We need the plate that holds down a robot's sliding swing stop. Datum: middle of the plate's underside; x points away from the swing axis, y along the slide.

A 40 mm peg stands up through the plate and travels ±67 along y. In a crash it needs 14 mm more at each end to fold. Its foot, 60 wide and 104 long, slides just beneath. The stop's 30 kN act about 80 above the foot's own stop, so the foot tips with 2.4 kN m and lifts against the plate.

M12 threads lie below at x ±44.5, y 0 and ±105. A hex key must pass down at (19.8,-153.1) and (57.7,-30.8), in a 26 mm circle. The peg's 55 mm sleeve slides 22 above the datum. Inside x -51, turning screw heads pass 26 above it. 300 a year.

The plate has to keep the foot down, let the peg run and stay under what turns above. It is plasma-cut from 20 mm S235, 116 x 290 mm, then drilled and tumbled.

The slot is 44 mm wide, so the foot has 8 mm under each lip. Its length of 202 mm is the travel of 134, the peg's 40 and twice 14 for folding.

At 20 mm the top lies 2 mm under the sleeve and 6 mm under the passing screw heads. Standing proud, the M12 head nearest the swing axis would rise to 32 mm and be struck, so all six are sunk 12.5 mm. That leaves 7.5 mm of steel beneath them.

Two 26 mm circles, cut where the keys pass, open as notches in the edges. They let the foot bolts be tightened with the stop in place.

The model, in build123d:

```python
"""Stop plate."""

import math
from collections import namedtuple
from build123d import *

X, Y, Z = Vector(1, 0, 0), Vector(0, 1, 0), Vector(0, 0, 1)
CUT = Mode.SUBTRACT
OVERRUN = 2  # degrees from the end of a range to its stop
FOOT_BOLTS = ((222, 305), (316, 218))
DOG_TURN = -30
DOG_W = 56
PEG_R = 325
PEG = (40, 100)
PEG_SLEEVE = (55, 58)
PEG_TRAVEL = round((DOG_W + PEG_SLEEVE[0]) / 2 + PEG_R * math.radians(OVERRUN))
STOP_PLATE = (116, 290, 20)
STOP_SCREWS = (89, 105)
SHELF_Z = 231
THREADS = {3: (0.5, 3.4, 5.5, 2.5), 4: (0.7, 4.5, 7, 3), 5: (0.8, 5.5, 8.5, 4), 6: (1, 6.6, 10, 5), 8: (1.25, 9, 13, 6), 10: (1.5, 11, 16, 8),
           12: (1.75, 13.5, 18, 10), 16: (2, 17.5, 24, 14), 20: (2.5, 22, 30, 17), 24: (3, 26, 36, 19)}


def aim(at, along, x=None):
    """A place whose z points along a direction."""
    along = Vector(along)
    return Location(Plane(Vector(at), x_dir=x or (X if abs(along.X) < 0.9 else Y), z_dir=along))


def joined(arcs):
    """A face inside corners (one point) and arcs (three points), with straight lines between them."""
    edges = []
    for arc, following in zip(arcs, [*arcs[1:], arcs[0]]):
        if len(arc) == 3:
            edges.append(Edge.make_three_point_arc(*arc))
        if (arc[-1] - following[0]).length > 1e-5:
            edges.append(Edge.make_line(arc[-1], following[0]))
    face = Face(Wire(edges))
    return face if face.normal_at().Z > 0 else -face


def outline(corners):
    """A polygon of corners (x, y), or (x, y, radius) where they are rounded."""
    points, arcs = [Vector(*c[:2]) for c in corners], []
    for k, corner in enumerate(corners):
        here = points[k]
        if len(corner) == 2:
            arcs.append([here])
            continue
        back, on = (points[k - 1] - here).normalized(), (points[(k + 1) % len(points)] - here).normalized()
        half, r = math.acos(back.dot(on)) / 2, corner[2]
        arcs.append([here + back * r / math.tan(half), here + (back + on).normalized() * (r / math.sin(half) - r), here + on * r / math.tan(half)])
    return joined(arcs)


def oblong(width, height, r, x=0, y=0):
    return outline([(x + i * width / 2, y + j * height / 2, r) for i, j in ((-1, -1), (1, -1), (1, 1), (-1, 1))])


def turned(profile, at=(0, 0, 0), along=Z):
    """A solid of revolution of (radius, height) corners."""
    return Solid.revolve(Plane.XZ * outline(profile), 360, Axis.Z).moved(aim(at, along))


Holes = namedtuple("Holes", "at along d depth through tap sink spot reamed", defaults=(False, None, None, None, False))


def clear(at, along, size, through, sunk=False, spot=None):
    sink = (THREADS[size][2] + (1 if size < 8 else 2), size + 0.5) if sunk else None
    return Holes([Vector(p) for p in at], Vector(along), THREADS[size][1], through, True, None, sink, spot)


def drilled(*groups):
    """The metal that groups of holes take away."""
    solids = []
    for holes in groups:
        r, steps = holes.d / 2, []
        if holes.spot:
            steps += [(holes.spot[0] / 2, -holes.spot[1]), (holes.spot[0] / 2, 0)]
        if holes.sink:
            steps += [(holes.sink[0] / 2, 0), (holes.sink[0] / 2, holes.sink[1]), (r, holes.sink[1])]
        elif holes.tap:
            steps += [(holes.tap[0] / 2, 0), (holes.tap[0] / 2, holes.tap[2]), (r, holes.tap[2])]
        else:
            steps += [(r, 0)]
        if holes.tap and holes.tap[2] == holes.depth:
            steps[-1] = (0, holes.depth)
        else:
            steps += [(r, holes.depth), (0, holes.depth + (0 if holes.through else 0.6 * r))]
        tool = turned([(0, steps[0][1]), *steps])
        solids += [tool.moved(aim(p, holes.along)) for p in holes.at]
    return solids


def flat(shape, thickness, *holes):
    """A piece of one thickness, lying on z = 0, and the holes drilled in it."""
    with BuildPart() as piece:
        extrude(shape, amount=thickness, dir=Z)
        if holes:
            add(drilled(*holes), mode=CUT)
    return piece.part


def pierced(face, d, points):
    """An outline with round holes cut in it."""
    with BuildSketch() as shape:
        add(face)
        with Locations(*[tuple(p)[:2] for p in points]):
            Circle(d / 2, mode=CUT)
    return shape.sketch


FOOT_POINTS = [(i * x, j * y) for x, y in FOOT_BOLTS for i in (-1, 1) for j in (-1, 1)]
STOP_PLACE = Rot(0, 0, DOG_TURN + 180) * Pos(PEG_R, 0, SHELF_Z)
stop_points = lambda place: [(place * Pos(i * STOP_SCREWS[0] / 2, j * STOP_SCREWS[1])).position for i in (-1, 1) for j in (-1, 0, 1)]
STOP_PLATE_HOLES = clear(stop_points(Pos(0, 0, STOP_PLATE[2])), -Z, 12, STOP_PLATE[2], sunk=True)
PEG_SLOT = (PEG[0] + 4, 2 * PEG_TRAVEL + PEG[0] + 28, PEG[0] / 2)  # longer than the travel, so that the peg has room to fold


def stop_plate_shape(slot):
    with BuildSketch() as shape:
        add(oblong(*STOP_PLATE[:2], 30))
        add(oblong(*slot), mode=CUT)
    return pierced(shape.sketch, 26, [(STOP_PLACE.inverse() * Pos(p)).position for p in FOOT_POINTS])  # notches for the key of two foot bolts


result = flat(stop_plate_shape(PEG_SLOT), STOP_PLATE[2], STOP_PLATE_HOLES)
```
